Each open end of a drone's landing skid has to be closed against mud and made safe to brush against. The skid is a tube of 20 mm outside and 17 mm inside diameter, and a foam sleeve 40 mm across ends flush with it and must not creep off. The cap may not stand out beyond the foam's diameter, or it would touch the ground first. It is dragged through stubble, hosed down and left in the sun, and should be replaceable without tools; 8,000 a year.

A soft push-in plug does the whole job, so I mould it in TPE. The material is also soft enough to pull out of the mould over its own barbs.

The stem is 17.08 mm across and 14 mm long, with two barbs that stand out to about 18 mm. In the 17 mm bore they are squeezed by half a millimetre a side and hold by friction. The stem is hollow, with a wall of 2.7 mm near the head and 1.3 mm at the tip, so it gives as it goes in and moulds without a thick core.

The head is 26 mm across and 3 mm thick. It overlaps the end of the foam by 3 mm all round and keeps the sleeve on, yet stays 7 mm inside the foam's outer surface. Its outer edge is bevelled so that it catches less.

The part in build123d (millimetres):

```python
"""Skid cap."""

from build123d import *

LEG_BORE = 17
SKID_CAP_D = 26


def outline(points, radius=0, plane=Plane.XY):
    clockwise = sum(a[0] * b[1] - a[1] * b[0] for a, b in zip(points, [*points[1:], points[0]])) < 0
    with BuildSketch(plane) as shape:
        Polygon(*(points[::-1] if clockwise else points), align=None)
        if radius:
            fillet(shape.vertices(), radius)
    return shape.sketch


def turned(profile, axis=Axis.Z):
    """A profile of (radius, station) revolved about Z, or about X."""
    with BuildPart() as solid:
        revolve(outline(profile if axis == Axis.Z else [(s, r) for r, s in profile], plane=Plane.XZ), axis)
    return solid.part


r = LEG_BORE / 2 + 0.04
barbs = [point for z in (-2, -7) for point in ((r, z), (r + 0.45, z - 0.5), (r, z - 4))]
with BuildPart() as cap:
    add(turned([(0, 3), (SKID_CAP_D / 2 - 1.5, 3), (SKID_CAP_D / 2, 1.5), (SKID_CAP_D / 2, 0), (r, 0), *barbs, (r - 1, -14), (6.2, -14), (5.8, 0), (0, 0)]))

result = cap.part
```
